Six ball guides keep the halves of a stamping die in line. The cutting clearance is only 0.04 mm a side, so the guides may have no play at all. Please design the outer race.

- **Inside:** a 32 mm pillar, ground to ±0.0035 mm, and a cage of 4 mm balls. The cage is 39 mm outside and 100 mm long, with ball rows 4.6 mm apart. The balls want a preload of 0.010 mm on the diameter, and never less than zero.
- **Outside:** a 50 mm H5 seat through the upper shoe, which is 50 mm thick. The race must not work loose under vibration.
- **Room:** neighbours leave a 66 mm circle round the axis. Shut, the shoes are 121.5 mm apart.
- **Motion:** 35 mm stroke, 120 times a minute. At assembly the upper half comes down from a hoist onto the caged balls.

The guides are oiled each shift. Yearly need: 72.

Zero play means the balls must always be squeezed. The track is therefore 32 + 2 × 4 − 0.010 = 39.99 mm, ground and honed to ±0.0035 mm. With the pillar's own band, the preload stays between 0.003 and 0.017 mm. Bearing steel 100Cr6, turned and hardened, stands the rolling contact.

The bush is pressed in, 0.04 mm tight on the diameter. That squeeze would close the bore by more than the preload allows, so the track lies outside the shoe. Within the seat the bore opens to 40.5 mm and the balls run free.

The seat is 45 mm long, so it ends 5 mm inside the shoe. The outer part is 55 mm wide and 60 mm long; its shoulder stops against the shoe, with a grinding relief beside it. The relief is turned before hardening, 2 mm wide and 0.4 mm deep, right up to the shoulder, with a 0.4 mm radius in the corner. A round groove of 1 mm radius, equally deep, would begin 0.2 mm from the shoulder and leave a narrow ring that the wheel can't reach, and that may hold the shoulder off the shoe. The track is 48 mm long and holds ten rows of balls.

At the mouth the bore widens to 42 mm over 4 mm, which leads it over the balls as the hoist comes down.

The model, in build123d:

```python
"""Guide bush, upside down: z = 0 is the shoulder, the seat lies below it and the mouth is at the top."""

from build123d import *

TIGHT = 0.02
PILLAR_D = 32
BALL_D = 4
BUSH_OD, BUSH_H, BUSH_SEAT_D, BUSH_SEAT_L, BUSH_MOUTH = 55, 60, 50, 45, 1
BALL_PRELOAD = 0.01
BUSH_ID = PILLAR_D + 2 * BALL_D - BALL_PRELOAD
BUSH_FREE_D, BUSH_LEAD = 40.5, 4  # the balls run free where the press fit closes the bore
RELIEF_W, RELIEF_DEPTH = 2, 0.4  # grinding relief under a collar


def turned_part(profile):
    """Revolves a profile of (diameter, z) corners about z."""
    with BuildSketch(Plane.XZ) as sketch:
        Polygon(*[(d / 2, z) for d, z in profile], align=None)
    revolve(sketch.sketch, Axis.Z)


def grinding_relief(d, z=-RELIEF_W / 2):
    """A groove in a seat of diameter d, right up to a shoulder; its corner radius equals its depth, so that no ring is left."""
    with BuildSketch(Plane.XZ) as sketch:
        with Locations((d / 2 - RELIEF_DEPTH + RELIEF_W, z)):
            RectangleRounded(2 * RELIEF_W, RELIEF_W, RELIEF_DEPTH)
    revolve(sketch.sketch, Axis.Z, mode=Mode.SUBTRACT)


seat = BUSH_SEAT_D + 2 * TIGHT
with BuildPart() as part:
    turned_part([(BUSH_FREE_D, -BUSH_SEAT_L), (seat - 2, -BUSH_SEAT_L), (seat, 2 - BUSH_SEAT_L), (seat, 0), (BUSH_OD, 0), (BUSH_OD, BUSH_H - 1),
                 (BUSH_OD - 2, BUSH_H), (BUSH_ID + 2 * BUSH_MOUTH, BUSH_H), (BUSH_ID, BUSH_H - BUSH_LEAD),
                 (BUSH_ID, 2 * BUSH_LEAD), (BUSH_FREE_D, BUSH_LEAD)])
    grinding_relief(seat)

result = part.part
```
